- The lowest, fixed link of a robot arm. It stands on a post, holds the first joint and houses a controller.
- Datum: the post's shoulder and axis, z up, x to the rear.
- Post: 66 mm across, 40 mm high, on a 72 mm shoulder; M6 threads at z 26 on both sides (±y).
- Controller: a 62 mm round board at z 52, on the post.
- Joint: middle plane at z 156.75. Its seat is 74.5 mm across and reaches from 0.5 to 12 mm below that plane, with four radial M3 threads 6 mm below it, at 45° to x. Its motor hangs 40 mm below the plane, 50 mm across.
- A turning cover ring, bore 83.8, reaches down to 11.5 mm below that plane.
- Two M12 panel sockets face the rear at z 82 and 110, heads 16 mm, grip 5.5 mm at most.
- Load: 36 N m of tilt and 36 N m of twist.
- Drips; 5 a year.

This is a hollow column with a precise bore at each end, wanted five times a year. Sand casting in aluminium A356 gives the shape from one pattern and one core, which is held through both open ends. Only the seats, the collar, the fine groove round the outside, the sockets' panel and the holes are machined.

The wall is 3.4 mm. As a plain ring about 77 mm across, its section modulus is near 15 700 mm³, so 36 N m gives about 2.3 MPa. Casting sets the wall, not load.

The lower bore is 66.04 mm over the full height of the post. Two countersunk M6 screws stop it turning: 36 / (2 × 0.033) = 545 N each. The upper seat is 74.54 mm, with a 2 mm ledge that the joint stops on and four countersunk holes. Its collar is 83 mm outside, so the cover ring runs clear.

At the back, an oval recess 18 mm wide gives the sockets a flat seat. A pad on the inside makes the panel 5 mm thick and flat for their nuts. The outside is painted, with the seats masked.

The part in CadQuery (millimetres):

```python
"""Foot."""

import math
import cadquery as cq

SEAM = (1, 0.5)
POST_SEAT = 66
POST_H = 40
LOCK_Z = 26
FOOT_H = 156.75
SHELL_WALL = 3.4
SEAT_PLAY = 0.04
JOINT_GAP = 0.5
COLLAR, LEDGE, LEDGE_T = 12, 2, 4                # length of a shell's seat on an actuator, and the ledge that it stops on
COLLAR_RELIEF = 10.3                             # the cutter's way round a collar
SEAT_SCREW_Z, SEAT_SCREW_ANGLES = 6, (45, 135, 225, 315)
# z, y from and to, x from and to, fullness at the back and at the front
FOOT_ROWS = [(0, -36, 36, -36, 36, 2, 2), (8, -39, 39, -39, 39, 2, 2), (24, -40, 40, -40, 41, 2, 2), (50, -40, 40, -40, 43, 2.3, 2),
             (72, -40, 40, -40, 46, 2.7, 2), (100, -40, 40, -40, 46, 2.7, 2), (124, -41, 41, -41, 42, 2, 2), (146, -41, 41, -41, 41, 2, 2)]
FOOT_SEAM_Z, FOOT_SEAM_LEAN = 34, 14   # the seam round the foot rises toward the back
LARGE_SEAT, LARGE_SHELL = 74.5, 83
PANEL_X, PANEL_T, PANEL_W, POWER_Z, USB_Z = 43, 5, 18, 82, 110   # sockets in an oval recess at the back of the foot
LOCK_SEAT = 39.8   # where the heads of the two screws lie that lock the foot on its post
FOOT_BORE = POST_SEAT + SEAT_PLAY
JOINT = cq.Plane((0, 0, FOOT_H), (1, 0, 0), (0, 1, 0))   # radius, and depth below the joint


def section(z, y0, y1, x0, x1, back, front):
    """The outline at height z: y0 to y1 wide, x0 to x1 deep. back, front: 2 an ellipse, more is fuller."""
    y, half, edges = (y0 + y1) / 2, (y1 - y0) / 2, []
    for high, power in ((x1, back), (x0, front)):
        fine = []
        for k in range(401):
            t = k * math.pi / 400
            rise = abs(math.sin(t)) ** (2 / power) if 0 < k < 400 else 0
            across = math.copysign(abs(math.cos(t)) ** (2 / power), math.cos(t))
            fine.append(cq.Vector(high * rise, y - half * across, z))
        run = [0]
        for a, b in zip(fine, fine[1:]):
            run.append(run[-1] + (b - a).Length)
        points = [fine[0]]
        for k in range(1, 12):
            s = run[-1] * k / 12
            i = sum(r <= s for r in run) - 1
            points.append(fine[i] + (fine[i + 1] - fine[i]) * ((s - run[i]) / (run[i + 1] - run[i])))
        points.append(fine[-1])
        pull = math.copysign(run[-1] / 12, high)
        ways = [cq.Vector(pull, 0, 0), cq.Vector(-pull, 0, 0)]
        edges.append(cq.Edge.makeSpline(points, tangents=ways, parameters=list(range(13)), scale=False))
    return cq.Wire.assembleEdges(edges)


def even(rows):
    """Rows at even steps, on curves that pass through the given ones and never overshoot them."""
    steps = [math.hypot(b[0] - a[0], max(abs(v - u) for u, v in zip(a[1:5], b[1:5]))) for a, b in zip(rows, rows[1:])]
    rates = [[(v - u) / h for u, v in zip(a, b)] for a, b, h in zip(rows, rows[1:], steps)]
    slopes = [rates[0], *([2 * p * q / (p + q) if p * q > 0 else 0 for p, q in zip(a, b)] for a, b in zip(rates, rates[1:])), rates[-1]]
    out, count = [], min(max(round(sum(steps) / 8), 14), 32)
    for i in range(count):
        s, k = i * sum(steps) / (count - 1), 0
        while k < len(steps) - 1 and s > steps[k]:
            s, k = s - steps[k], k + 1
        t, h = s / steps[k], steps[k]
        out.append([(1 + 2 * t) * (1 - t) ** 2 * a + t * (1 - t) ** 2 * h * p + t * t * (3 - 2 * t) * b + t * t * (t - 1) * h * q
                    for a, b, p, q in zip(rows[k], rows[k + 1], slopes[k], slopes[k + 1])])
    return out


def skin(rows, wall=0):
    """A smooth solid up Z through rows; with wall, the room inside it, which runs past its open ends."""
    if wall:
        near = [[rows[j] for j in (k - 1, k + 1) if 0 <= j < len(rows)] for k in range(len(rows))]
        rows = [(r[0], *(r[i] + wall * max(math.hypot(1, (b[i] - r[i]) / (b[0] - r[0])) for b in others) * (1 if i % 2 else -1) for i in range(1, 5)), *r[5:])
                for r, others in zip(rows, near)]
        rows = [(rows[0][0] - 1, *rows[0][1:]), *rows[1:-1], (rows[-1][0] + 1, *rows[-1][1:])]
    return cq.Workplane(obj=cq.Solid.makeLoft([section(*r) for r in even(rows)]))


def revolved(points, plane="XZ"):
    """A solid turned about Z from corners (radius, height)."""
    return cq.Workplane(plane).polyline(points).close().revolve(360, (0, 0, 0), (0, 1, 0))


def disc(d, z0, z1):
    """A disc between two depths below the joint."""
    return revolved([(0, z0), (d / 2, z0), (d / 2, z1), (0, z1)], JOINT)


def screw_hole(radius, z, angle, d, depth, countersink):
    """A countersunk hole toward the axis of the foot, from radius inward."""
    r, sink = d / 2, countersink / 2
    return (
        cq.Workplane("XY")
        .polyline([(radius + 1, 0), (radius + 1, sink), (radius, sink), (radius - sink + r, r), (radius - depth, r), (radius - depth, 0)])
        .close()
        .revolve(360, (0, 0, 0), (1, 0, 0))
        .rotate((0, 0, 0), (0, 0, 1), angle)
        .translate((0, 0, z))
    )


def foot_room():
    """It begins over the post, and leaves a flat pad for the sockets' nuts."""
    below = cq.Workplane("XY", origin=(0, 0, POST_H)).rect(120, 120).extrude(-POST_H - 5)
    pad = cq.Workplane("XY", origin=(PANEL_X - PANEL_T, 0, POWER_Z - PANEL_W / 2 - 2)).box(
        20, PANEL_W + 6, USB_Z - POWER_Z + PANEL_W + 4, centered=(False, True, False))
    # the hollow stops a wall short of the seat and of the relief round it
    stop = disc(LARGE_SHELL + 2 * (COLLAR_RELIEF + SHELL_WALL), -5, COLLAR + LEDGE_T)
    return skin(FOOT_ROWS, SHELL_WALL).cut(stop).cut(below).cut(pad)


def foot_seam():
    wide, deep = SEAM
    return (
        cq.Workplane("XY")
        .circle(LARGE_SHELL)
        .extrude(wide)
        .rotate((0, 0, 0), (0, 1, 0), -FOOT_SEAM_LEAN)
        .translate((0, 0, FOOT_SEAM_Z))
        .cut(skin(FOOT_ROWS, deep))
    )


# The outside of the shell's end, from the joint's gap
shell_r = LARGE_SHELL / 2
collar = revolved([(0, JOINT_GAP), (shell_r, JOINT_GAP), (shell_r, COLLAR), (shell_r - 2, COLLAR + 1.5), (0, COLLAR + 1.5)], JOINT)

# The bore of that end, with its lead-in and its ledge
seat_r, through = (LARGE_SEAT + SEAT_PLAY) / 2, COLLAR + LEDGE_T + 0.5
seat = revolved([(0, -1), (seat_r + 0.5, -1), (seat_r + 0.5, JOINT_GAP), (seat_r, JOINT_GAP + 0.5), (seat_r, COLLAR),
                 (seat_r - LEDGE, COLLAR), (seat_r - LEDGE, through), (0, through)], JOINT)

foot = (
    skin(FOOT_ROWS)
    .cut(disc(LARGE_SHELL + 2 * COLLAR_RELIEF, -5, COLLAR))
    .union(collar)
    .cut(foot_room())
    .cut(seat)
)
for angle in SEAT_SCREW_ANGLES:
    foot = foot.cut(screw_hole(shell_r - 0.2, FOOT_H - SEAT_SCREW_Z, angle, 3.4, 6, 6.72))

foot = foot.cut(foot_seam())

post_bore = revolved([(0, 0), (FOOT_BORE / 2 + 0.5, 0), (FOOT_BORE / 2, 0.5), (FOOT_BORE / 2, POST_H + 1), (0, POST_H + 1)])
foot = foot.cut(post_bore)

recess = (
    cq.Workplane("YZ", origin=(PANEL_X, 0, (POWER_Z + USB_Z) / 2))
    .slot2D(USB_Z - POWER_Z + PANEL_W, PANEL_W, 90)
    .extrude(5)
)
sockets = (
    cq.Workplane("YZ", origin=(PANEL_X + 1, 0, 0))
    .pushPoints([(0, POWER_Z), (0, USB_Z)])
    .circle(12.3 / 2)
    .extrude(-(PANEL_T + 2))
)
foot = foot.cut(recess).cut(sockets)
for angle in (-90, 90):
    foot = foot.cut(screw_hole(LOCK_SEAT, LOCK_Z, angle, 6.2, 9, 13.44))

result = foot
```
